A safety scanner looks down from a forklift's mast, and its cradle, about 2.5 kg with the scanner, needs a support on the side of a vertical steel trough that is 40 mm wide there and has 3 mm walls. Seen from the side, with the trough's front edge as datum, the cradle's two M8 screws sit 53 mm ahead of it and, 25 mm lower, 122 mm behind it; the cradle is 5 mm thick and lies flat against the support. The scanner's cable comes from behind and must be tied down against shaking, and 40 trucks are built a year, with one scanner of this kind each.

The screws lie on both sides of the trough, so a flat plate across it reaches both without a bend. I laser-cut it from 6 mm S235 and weld it to the trough, which it crosses over more than 150 mm of height. That long seam spreads the shaking into the trough's thin wall.

The two M8 threads are tapped straight into the plate. Six millimetres of thread is enough for this small mass, and no nuts are needed on the side next to the mast.

Behind the trough the plate runs on and narrows, with a row of five 8 mm holes near its upper edge and another near its lower edge. Cable ties go through them, so the cable can follow either edge. The outer corners are mostly rounded, and a short finger ends the plate at the rear.

The part in CadQuery (millimetres):

```python
"""Sensor arm, seen from the side: x runs to the rear, and y is the height above the floor.
The trough's front edge lies at x = 283, and the plate's face on z = 0 lies against the trough."""

import cadquery as cq

SENSOR_SCREWS = [(230, 2850), (405, 2825)]
FLOOR_T = 6


def outline(*corners):
    """A polygon; a third number rounds that corner."""
    points = [cq.Vector(*c[:2]) for c in corners]
    face = cq.Face.makeFromWires(cq.Wire.makePolygon(points, close=True))
    for x, y, radius in (c for c in corners if len(c) == 3):
        corner = min(face.Vertices(), key=lambda v: (v.Center() - cq.Vector(x, y)).Length)
        face = face.fillet2D(radius, [corner])
    return face.outerWire()


profile = outline((180, 2870, 20), (380, 2885, 40), (525, 2862, 30), (540, 2815), (576, 2812), (576, 2785), (536, 2783), (505, 2742, 30), (360, 2705, 30), (280, 2690, 20), (180, 2790, 20))
arm = cq.Workplane("XY").newObject([profile]).toPending().extrude(FLOOR_T)

cable_ties = [(410 + 22 * k, 2862 - 3 * k) for k in range(5)] + [(390 + 22 * k, 2730 + 5 * k) for k in range(5)]  # for cable ties
holes = cq.Workplane("XY").pushPoints(SENSOR_SCREWS + cable_ties).circle(8 / 2).extrude(FLOOR_T)

result = arm.cut(holes)
```
